Each large joint of a hired-out robot arm has its electronics at the rear, open until this cover goes on. Heights are from the ends of four threaded posts.

- Posts: M3, on a 100 mm circle, at 45° to the housing's high side.
- Housing: 120 mm outside. Its rim lies in a plane tilted by 15°, which crosses the axis 25.8 below the post ends.
- A foam ring, 3 thick, lies on the rim and must be squeezed to 2.
- A connector on the circuit board reaches up to the post ends. The board's radius is 53.
- Splashes and dust to IP54, and knocks from fixtures and hands.
- Screw heads must not stand out.
- The depot takes it off for every repair.
- 3,000 a year.

Three thousand a year pays for a mould, and PC-ABS takes knocks. The body's wall is 2.5 mm, with 1.2° of draft and a 6 mm round at the top.

The lower edge follows the housing's 15° slant. There the cap swells into a bead, 7 high, which laps 2 mm over the housing, so water running down doesn't meet the joint directly. Inside the bead, a ledge parallel to the rim stops 2 mm above it and squeezes the foam evenly all round.

The ceiling is 4.5 above the post ends, clear of the connector. Over each post the top drops into an open notch, 4.5 deep and 7 wide. Its floor rests on the post, so the screw can't crush the foam further, and the 3 mm head sits 1.5 below the top. Ten shallow grooves cross the top.

CAD program (CadQuery, mm):

```python
"""Large cap. The posts end at z = 73, and the housing's high side is toward +x."""

from math import cos, radians, sin, tan
import cadquery as cq

CLEAR = 3.4  # M3
CAP_HEAD = 5.5  # ISO 4762
barrel = 60
edge, slant, top, cap_wall, cap_round, bead = 45.2, 15, 80, 2.5, 6, 7
deck = 40
post_r, post_angles, post = 50, (45, 135, 225, 315), 33
rim = edge + 2  # the cap's bead laps the housing by 2
CAP_DRAFT = 1.2
GASKET_SQUEEZED = 2
CAP_GROOVE_ROWS, CAP_GROOVE_PITCH, CAP_GROOVE, CAP_GROOVE_DEPTH = range(2, 7), 7.5, 3, 0.6  # on each side of a plain strip


def polar(r, angles):
    return [(r * cos(radians(a)), r * sin(radians(a))) for a in angles]


def up(z):
    return cq.Workplane("XY", origin=(0, 0, z))


def spin(profile):
    """Revolves an (r, z) outline about the z axis."""
    return cq.Workplane("XZ").polyline(profile).close().revolve(360, (0, 0, 0), (0, 1, 0))


def slanted(z):
    """A plane that crosses the axis at z and rises toward +x, the housing's high side."""
    a = radians(slant)
    return cq.Workplane(cq.Plane(origin=(0, 0, z), xDir=(cos(a), 0, sin(a)), normal=(-sin(a), 0, cos(a))))


def cap_body(wall):
    """The cap's outer form, or with a wall the room under it."""
    foot, roof = edge - barrel * tan(radians(slant)) - 3, top - wall
    r = barrel - 0.2 - wall
    floor = deck + post + cap_wall - wall
    body = (
        spin([(0, foot), (r, foot), (r - (roof - foot) * tan(radians(CAP_DRAFT)), roof), (0, roof)])
        .faces(">Z").edges().fillet(cap_round - wall)
    )
    width = CAP_HEAD + 1.5 + 2 * wall
    notches = (  # a notch for each screw head
        up(floor)
        .polarArray(post_r + 8, post_angles[0], 360, len(post_angles))
        .slot2D(16 + width, width)
        .extrude(10, taper=-3)
    )
    return body.cut(notches)


def cap_outside():
    lean = tan(radians(0.6)) * 25
    outside = (
        spin([(0, edge - 25), (barrel + 1.7 + lean, edge - 25), (barrel + 1.7 - lean, edge + 25), (0, edge + 25)])  # bead
        .cut(slanted(edge + bead).rect(200, 200).extrude(100))
        .faces(">Z").edges().fillet(1.5)
        .union(cap_body(0))
        .cut(slanted(edge).rect(200, 200).extrude(-100))
    )
    for row in CAP_GROOVE_ROWS:
        x = row * CAP_GROOVE_PITCH
        beside_screw = any(abs(x - px) < 7 for px, _ in polar(post_r, post_angles))
        length = 2 * ((post_r - 6 * beside_screw) ** 2 - x ** 2) ** 0.5
        outside = outside.cut(
            up(top - CAP_GROOVE_DEPTH)
            .pushPoints([(x, 0), (-x, 0)])
            .slot2D(length, CAP_GROOVE, 90)
            .extrude(1, taper=-15)
        )
    return outside


def cap_inside():
    lean = tan(radians(0.6)) * 25
    return (
        spin([(0, edge - 25), (barrel + 0.35 + lean, edge - 25), (barrel + 0.35 - lean, edge + 25), (0, edge + 25)])  # laps the barrel
        .cut(slanted(rim).workplane(offset=GASKET_SQUEEZED).rect(200, 200).extrude(100))
        .union(cap_body(cap_wall))
    )


cap_holes = (
    up(deck + post + cap_wall)
    .pushPoints(polar(post_r, post_angles))
    .circle(CLEAR / 2)
    .extrude(-cap_wall)
)

result = cap_outside().cut(cap_inside()).cut(cap_holes)
```
